This is the underside of a handheld roughness tester. It stands on the work, carries the drive and shelters a moving probe. Origin: case centre, z = 0 on the work, +y forward, mm.

- Closes a case wall standing at z = 8: outside 157 x 62.5, arched ends, a grip hollow 2.5 deep in each side centred on y = 23.5, wall 2 thick.
- Probe and holder, up to 9 in diameter, move along y at x = 0, z = 5, and leave at the front. Carriage parts up to 8 wide reach them from above, y -21 to 31.
- At assembly the holder is lowered in with its front at y = 41.5, then pushed 5 forward.
- Finger and thumb must grip the probe near y = 60.
- Drive frame: M2.5 at (-24, 35), (-24, -19), (24, -1), seats at z = 12.5.
- Case screws: M2.5 countersunk from below at (±26, 66), (±26, -63).
- Stand: M3 from below at (0, -42), (0, -62).
- A 42 x 30 cell, on foam tape 1.5 thick, is stuck down at z = 12, centred on y = 57.5.
- 2,000 a year.

The base has to be stiff, flat underneath and full of hollows. At 2,000 a year that suits die-cast A380, with only the sole, the drive seats and the holes machined.

A keel 30 mm wide forms the sole. It is hollow, with a 2.5 mm floor, to keep the wall even. The probe's channel is 13 mm wide and 10.2 high, which leaves 0.7 mm above the 9 mm holder. Its roof is slotted 10 mm wide from y = -22.5 to 42, so the holder can be lowered through and the carriage can reach down.

At y = 48 to 72 the channel widens to 38 mm. That breaks out through both sides of the keel and lets finger and thumb in. The well's roof at z = 12 carries the cell.

The drive stands on three pads, because three points can't twist it. Five low ribs locate the case wall with 0.5 mm of play, which allows for the coatings.

The model, in CadQuery:

```python
"""Base."""

from math import sqrt

import cadquery as cq

LENGTH = 158
WIDTH = 63.5
FRONT_R, REAR_R, CASE_CORNER_R = 120, 60, 1.2
GRIP_Y, GRIP_R, GRIP_DEPTH = 23.5, 60, 2.5
BODY_Z = 8
BODY_DRAFT = 0.5
BODY_FOOT = 2.5
CASE_SCREWS = [(x, y) for y in (66, -63) for x in (-26, 26)]
SUNK_D, SUNK_DEEP = 5.6, 0.1  # head of ISO 10642 M2.5
PLATE_Z, KEEL_W, KEEL_TOP_W, KEEL_FLOOR = 5.5, 30, 32, 2.5
CHANNEL_W, CHANNEL_H, CHANNEL_END, ROOF_START, ROOF_Z = 13, 10.2, -24, 42, 12
WELL_W, WELL_Y, WELL_R, TUNNEL_WALL = 38, (48, 72), 6, 2  # room for finger and thumb on the pickup's barrel
REGISTER_PLAY = 0.5  # a side, between the two coated castings
ADAPTER_HOLES = [(0, -42), (0, -62)]  # M3, for the stand adapter or support
DRIVE_Z = 19
FRAME_H = 13
FRAME_SCREWS = [(-24, 35), (-24, -19), (24, -1)]  # three points, so that the base can't twist it
FRAME_Z = DRIVE_Z - FRAME_H / 2
CLEAR_M25 = 2.9


def plan(inset):
    """The case from above: arched ends and a grip hollow in each side."""
    half = WIDTH / 2 - inset
    front = LENGTH / 2 - FRONT_R + sqrt((FRONT_R - inset) ** 2 - half ** 2)
    rear = REAR_R - LENGTH / 2 - sqrt((REAR_R - inset) ** 2 - half ** 2)
    grip = sqrt((GRIP_R + inset) ** 2 - (GRIP_R + inset - GRIP_DEPTH) ** 2)
    outline = (
        cq.Workplane("XY")
        .moveTo(-half, front)
        .threePointArc((0, LENGTH / 2 - inset), (half, front))
        .lineTo(half, GRIP_Y + grip)
        .threePointArc((half - GRIP_DEPTH, GRIP_Y), (half, GRIP_Y - grip))
        .lineTo(half, rear)
        .threePointArc((0, inset - LENGTH / 2), (-half, rear))
        .lineTo(-half, GRIP_Y - grip)
        .threePointArc((GRIP_DEPTH - half, GRIP_Y), (-half, GRIP_Y + grip))
        .close()
    )
    return cq.Sketch().face(outline.val()).vertices("<Y or >Y").fillet(CASE_CORNER_R)


def drafted(*levels):
    """A solid through the case's outline at each (height, inset)."""
    outlines = [plan(inset).moved(cq.Location(cq.Vector(0, 0, z))) for z, inset in levels]
    return cq.Workplane("XY").placeSketch(*outlines).loft(ruled=True)


def ridge(width, y0, y1, z0, z1, taper, radius=2):
    """A drafted bar with round corners along the middle of the base."""
    profile = cq.Sketch().rect(width, y1 - y0).vertices().fillet(radius)
    return (
        cq.Workplane("XY", origin=(0, (y0 + y1) / 2, z0))
        .placeSketch(profile)
        .extrude(z1 - z0, taper=taper)
    )


def channel():
    return (
        ridge(CHANNEL_W, CHANNEL_END, LENGTH, -1, CHANNEL_H, 3.5)
        .union(ridge(WELL_W, *WELL_Y, -1, CHANNEL_H, 3.5, WELL_R))
        .edges(">Z")
        .fillet(0.8)
    )


def base_casting():
    register = BODY_FOOT + REGISTER_PLAY
    tunnel = (
        ridge(CHANNEL_W + 2 * TUNNEL_WALL, CHANNEL_END - TUNNEL_WALL, LENGTH, 1, ROOF_Z, 3.5, 4)
        .intersect(drafted((0, register - 0.4), (2 * BODY_Z, register + 0.4)))
        .union(ridge(WELL_W + 2 * TUNNEL_WALL, WELL_Y[0] - TUNNEL_WALL, WELL_Y[1] + TUNNEL_WALL, BODY_Z, ROOF_Z, 3.5,
                     WELL_R + TUNNEL_WALL))  # its roof carries the cell
    )
    boss = cq.Solid.makeCone(6.6 / 2, 6 / 2, BODY_Z - 1 - KEEL_FLOOR)
    bosses = (
        cq.Workplane("XY", origin=(0, 0, KEEL_FLOOR))
        .pushPoints(ADAPTER_HOLES)
        .eachpoint(lambda loc: boss.moved(loc), True)
    )
    base = (
        cq.Workplane("XZ")
        .polyline([(-KEEL_TOP_W / 2, PLATE_Z), (-KEEL_W / 2, 0), (KEEL_W / 2, 0), (KEEL_TOP_W / 2, PLATE_Z)])
        .close()
        .extrude(LENGTH, both=True)
        .intersect(drafted((-1, 1.6), (BODY_Z, 1.2)))
        .union(drafted((PLATE_Z, BODY_DRAFT + 0.15), (BODY_Z, BODY_DRAFT)))
        .cut(ridge(KEEL_TOP_W - 2, -73.5, WELL_Y[0] - TUNNEL_WALL - 0.1, BODY_Z, KEEL_FLOOR, 20, 3.5))
        .union(tunnel)
        .union(bosses)
        .edges()
        .filter(lambda e: abs(e.Center().z - KEEL_FLOOR) < 0.01)
        .fillet(0.8)
        .cut(channel())
        .cut(ridge(CHANNEL_W - 2.8, CHANNEL_END + 1.5, ROOF_START, ROOF_Z, CHANNEL_H - 0.1, 3.5))
    )

    # this rib and the next four locate the body
    end_rib = ridge(8, -1, 1, BODY_Z, BODY_Z + 2.5, 4, 0.8)
    base = base.union(end_rib.translate((0, register + 1.1 - LENGTH / 2, 0)))
    side_rib = ridge(2, -4, 4, BODY_Z, BODY_Z + 2.5, 4, 0.8)
    for side in (-1, 1):
        for y in (-52, 52):
            base = base.union(side_rib.translate((side * (WIDTH / 2 - register - 1), y, 0)))

    frame_posts = (
        cq.Workplane("XY", origin=(0, 0, BODY_Z))
        .pushPoints(FRAME_SCREWS)
        .circle(3)
        .extrude(FRAME_Z - BODY_Z, taper=3)
    )
    return base.union(frame_posts)


result = (
    base_casting()
    .copyWorkplane(cq.Workplane("XY", origin=(0, 0, FRAME_Z)))
    .pushPoints(FRAME_SCREWS)
    .hole(2.5)
    .copyWorkplane(cq.Workplane("YX", origin=(0, 0, PLATE_Z)))  # from below
    .pushPoints([(y, x) for x, y in CASE_SCREWS])
    .cskHole(CLEAR_M25, SUNK_D + 2 * SUNK_DEEP, 90)
    .copyWorkplane(cq.Workplane("XY", origin=(0, 0, BODY_Z)))
    .pushPoints(ADAPTER_HOLES)
    .hole(3)
)
```
